Each end of a belt loop on a robot's lifting stage turns round an idler, and something has to hold that idler off the stage's end plate. That is your part.

Heights are from your part's foot, on the side facing the end plate, and widths from the idler's middle. The idler's axis is at height 41, on an 8 mm axle. Its flanges are 50 mm across, and the hub is 29 mm wide over its end faces, which must not be clamped. The belt pulls straight away from the end plate, with up to 800 N on the axle. At one end of the loop your part is also drawn towards the plate to tension the belt, so it must be adjustable from the plate's far side.

There is room for 29 mm on each side of the middle. The stage starts and stops hard, so weight matters. Two per robot, 800 a year.

Weight matters and the load is small, so the fork is milled from 6061-T6 and anodised. It is 42 mm wide, 26 deep and 53 high.

The slot is 29.2 mm wide and leaves the hub 0.2 mm of play. The two cheeks are 6.4 mm thick. At 400 N each, the axle presses on them with 400 / (8 x 6.4) = 8 MPa.

The base is 14 mm thick. The idler's flanges come down to height 41 - 25 = 16, so they clear it by 2 mm. Two M6 threads, 18 mm apart, go through the base, so screws from beyond the end plate can hold the fork and draw it up.

The 8 mm axle bore is reamed through the solid block before the slot is cut. That keeps the holes in both cheeks in line.

The model, in CadQuery:

```python
"""Idler fork."""

import cadquery as cq

FORK_W = 42
FORK_GAP = 29.2
FORK_D = 26
FORK_BASE = 14
FORK_AXIS = 41
FORK_BOLTS = 18
AXLE_D = 8
LOW = (True, True, False)


def make_idler_fork():
    fork = (
        cq.Workplane("XY")
        .box(FORK_W, FORK_D, FORK_AXIS + 12, centered=LOW)
        .edges("|X and >Z")
        .fillet(8)
    )
    gap = (
        cq.Workplane("XY")
        .workplane(offset=FORK_BASE)
        .box(FORK_GAP, FORK_D, 2 * FORK_AXIS - FORK_BASE, centered=LOW)
    )
    axle = (
        cq.Workplane("YZ")
        .center(0, FORK_AXIS)
        .circle(AXLE_D / 2)
        .extrude(FORK_W / 2, both=True)
    )
    bolts = (
        cq.Workplane("XY")
        .rarray(FORK_BOLTS, 1, 2, 1)
        .circle(6 / 2)
        .extrude(FORK_BASE)
    )
    return fork.cut(gap).cut(axle).cut(bolts)


result = make_idler_fork()
```
